- Left leaf of an outdoor double door, IP43. It closes first; the right leaf shuts over it.
- Datum: middle of the doorway, outer face of the frame, ground level. The doorway is 2,200 mm wide, from 120 to 2,225 mm high.
- Frame stops, 34 mm behind the outer face, reach up to 155 mm at the foot, down to 2,195 mm at the head and, on the hinge side, in to 1,070 mm left of the middle. Their 6 mm sponge seal must be squeezed to 4 mm.
- The right leaf's edge, 30 mm deep, starts 2 mm right of the middle. It needs a face for the same sponge, 14 mm wide. The tongue of its lock, 1,240 mm up, hooks behind that face: it starts 8 mm right of the middle, 36.5 mm behind the frame's outer face.
- Four hinges at 370, 1,510, 1,800 and 2,085 mm, 1,081 mm left of the middle: M8 screw, 6 mm pegs 30 mm above and below. It opens outward by 100°.
- Air louvre, 440 x 268 mm: centred 550 mm left and 381 mm up.
- 400 a year.

Two things shape this leaf: it must press a seal on three sides, and it must give the right leaf something to close on.

It is a tray of 2 mm S235, 1,094 x 2,093 mm, laser-cut, folded and painted. Its flanges are 30 mm deep, so their edges squeeze the sponge to 34 - 30 = 4 mm. The corners are relieved for folding and then welded shut against rain. Gaps of 4 mm at the hinges and head, and 8 mm at the foot, let it swing.

At the meeting edge the metal runs on to 34 mm deep and reaches 23 mm behind the right leaf. The 14 mm seal sits there, under that leaf's edge. The lock's tongue hooks 25 - 8 = 17 mm behind the strip, 0.5 mm clear of its back at 36 mm. This strip runs from 157 to 2,193 mm, which clears the frame's stops by 2 mm at each end.

The air opening is 396 x 212 mm, so the louvre laps it by 22 mm at the sides and 28 mm above and below.

The model, in CadQuery:

```python
"""End left leaf."""

import cadquery as cq

CLEAR = {4: 4.5, 4.8: 5.5, 5: 5.5, 5.5: 6.5, 6: 6.6, 8: 9, 10: 11, 12: 13.5, 16: 17.5}
WIDTH = 2400
BASE = 120
EAVES = 2325
SHEET, BEND_R = 2, 4  # one inside radius for all panel work
POST, REBATE, STOP = 100, 34, 30  # face of posts and top rails; depth and width of the rebate for doors and walls
LINTEL = EAVES - POST
HALF = WIDTH / 2 - POST
HINGES = (370, 1510, 1800, 2085)
LOUVRE = 550
LEAF = 30
LEAF_GAP = 4
LEAF_FOOT = BASE + 8
HINGE_SCREW = 19
HINGE_PEGS = (-30, 30)
LOUVRE_Z = 381
SLATS = 12
SLAT_PITCH = 17
SLAT_L = 396


def block(x0, x1, y0, y1, z0, z1):
    return cq.Workplane("XY", origin=(x0, y0, z0)).box(x1 - x0, y1 - y0, z1 - z0, centered=False)


def tray(x0, x1, z0, z1, deep, t, radius=BEND_R):
    """A panel with its skin at y = 0 and four flanges toward +y. Out of doors its relieved corners are welded shut"""
    relief = radius + t + 0.5
    low, high = z0 + relief, z1 - relief
    left, right = x0 + relief, x1 - relief
    sides = (
        block(x0, x1, 0, deep, low, high).edges("|Z and <Y").fillet(radius + t)
        .cut(block(x0 + t, x1 - t, t, deep, low, high).edges("|Z and <Y").fillet(radius))
    )
    ends = (
        block(left, right, 0, deep, z0, z1).edges("|X and <Y").fillet(radius + t)
        .cut(block(left, right, t, deep, z0 + t, z1 - t).edges("|X and <Y").fillet(radius))
    )
    return sides.union(ends)


piece = tray(-(HALF - LEAF_GAP), -LEAF_GAP / 2, LEAF_FOOT, LINTEL - LEAF_GAP, LEAF, SHEET)

louvre = (
    cq.Workplane("XZ")
    .center(-LOUVRE, LOUVRE_Z)
    .rect(SLAT_L, SLATS * SLAT_PITCH + 8)
    .extrude(-SHEET)
    .edges("|Y").fillet(5)
)
piece = piece.cut(louvre)

hinge_x = -(HALF - HINGE_SCREW)
hinge_screws = (
    cq.Workplane("XZ")
    .pushPoints([(hinge_x, z) for z in HINGES])
    .circle(CLEAR[8] / 2)
    .extrude(-SHEET)
)
hinge_pegs = (
    cq.Workplane("XZ")
    .pushPoints([(hinge_x, z + dz) for z in HINGES for dz in HINGE_PEGS])
    .circle(6.2 / 2)
    .extrude(-SHEET)
)
piece = piece.cut(hinge_screws).cut(hinge_pegs)

# astragal
edge = -LEAF_GAP / 2
foot, head = BASE + STOP + 7, LINTEL - STOP - 2
astragal = (
    block(edge - SHEET, 25, LEAF / 2, REBATE + SHEET, foot, head)
    .edges("|Z and <X and >Y").fillet(BEND_R + SHEET)
    .cut(
        block(edge, 25, LEAF / 2, REBATE, foot, head)
        .edges("|Z and <X and >Y").fillet(BEND_R)
    )
)

result = piece.union(astragal)
```
